- A delivery robot has two rocking arms, one on each side, that turn on one fixed cross-axle of 24.97 mm diameter. This part keeps the arms apart.
- Datum: the middle of the axle. Each arm's bush ends in a flange, 35 mm outside and 25 inside, whose face lies 163.5 mm from the datum.
- The arms swing 5 degrees each way, independently, and must not bind. The gaps at the two flanges together may be at most 0.5 mm.
- Load along the axle: about 320 N, the sideways grip of one loaded wheel (540 N at a friction of 0.6).
- Leads pass 20 mm from the axle's centre line.
- Dry, indoors; 300 a year.

The job is to hold a distance, so a plain tube over the axle does it. Its length is 326.6 mm: the 327 between the flanges, less 0.2 mm of play at each end, so neither arm is pinched.

The bore is 26 mm. That leaves 0.5 mm all round the axle, and the tube slides on without being machined inside. The outside is 30 mm, so each end bears fully on the 35 mm flange and stays 5 mm clear of the leads.

With a 2 mm wall the end face has 176 mm², and 320 N press on it with 1.8 N/mm². Strength decides nothing here, so it is aluminium 6061 tube for low weight. The only size that needs care is the length: the gaps together are 0.4 mm and may be 0.5, so the tube may be only 0.1 mm short, and a saw doesn't hold that. It is sawn about 1 mm too long, then faced square at both ends to 326.6 ± 0.1 mm, which leaves 0.3 to 0.5 mm of play in all. Both ends are deburred, as a burr would score the flanges.

CAD program (FreeCAD, mm):

```python
"""Axle spacer."""

import FreeCAD as App
import Part
from FreeCAD import Vector

HOUSING_L = 70
BUSH_T = 1.5
END_PLAY = 0.2
SPACER = (30, 26)
CASTOR_Y = 200
HOUSING_Y = (CASTOR_Y - HOUSING_L / 2, CASTOR_Y + HOUSING_L / 2)


def sleeve(outer, inner, z0, z1):
    base = Vector(0, 0, z0)
    ring = Part.makeCylinder(outer / 2, z1 - z0, base)
    return ring.cut(Part.makeCylinder(inner / 2, z1 - z0, base))


SPACER_END = HOUSING_Y[0] - BUSH_T - END_PLAY

result = sleeve(*SPACER, -SPACER_END, SPACER_END)
Part.show(result)
```
